- Keeps the inner rings of two shaft bearings apart, so that a shaft nut can clamp them without loading the balls.
- The bearings are 30 × 55 × 13; their inner rings measure 38 across outside. The faces are 31.0 mm apart.
- It lies in a housing bored to 49 mm between the bearings.
- The shaft is 29.98 mm, with a 0.5 mm chamfer at its step. It is pushed in last, when nobody can reach the spacer, and drawn out again for service.
- Clamping force up to 10 kN. It turns with the shaft, slowly.
- Sealed in and dry.
- Two in each robot, forty a year.

Length is the size that matters: 31 mm, the same as the distance between the outer rings' seats. If it were shorter, the nut would draw the inner rings together and load the balls, so I measure that distance in each housing and face its spacer to 0 to 0.03 mm over. I turn it from 6061-T6 bar.

The ends are 36 mm across, so they touch only the inner rings and stay clear of the seals. Between their outer chamfer and the bearing's 1 mm corner about 158 mm² bears, so 10 kN gives 63 MPa, well below yield.

A plain sleeve would drop 6.5 mm in the 49 mm bore and block the shaft. A rib in the middle, 48 mm across and 7 mm wide, lets it drop only 0.5 mm. With a 30.2 mm bore, its edge then stands 0.4 mm in the shaft's way, and the 0.5 mm chamfers on both pieces lift it into line. The rib's 0.5 mm of air also keeps the turning spacer off the housing.

The model, in OpenSCAD:

```openscad
// Bearing spacer.

$fn = 96;

EDGE = 0.5;  // lead-in chamfer of turned pieces
PITCH_HOUSING = [10, 41];  // heights of the bearing shoulders in the housing
SPACER_L = PITCH_HOUSING[1] - PITCH_HOUSING[0];  // the shaft nut clamps pulley, inner rings and spacer, and leaves the balls free

outside = 36 / 2;
inside = 30.2 / 2;
rib = 48 / 2;  // its rib keeps it in line until the shaft is in
rib_from = 12;
rib_to = 19;

// Half the section of the spacer, ready to revolve.
module section() {
    polygon([
        // outside, from the bottom up
        [outside - EDGE, 0],
        [outside, EDGE],
        [outside, rib_from],
        [rib - EDGE, rib_from],
        [rib, rib_from + EDGE],
        [rib, rib_to - EDGE],
        [rib - EDGE, rib_to],
        [outside, rib_to],
        [outside, SPACER_L - EDGE],
        [outside - EDGE, SPACER_L],
        // bore, from the top down
        [inside + EDGE, SPACER_L],
        [inside, SPACER_L - EDGE],
        [inside, EDGE],
        [inside + EDGE, 0]
    ]);
}

rotate_extrude() section();
```
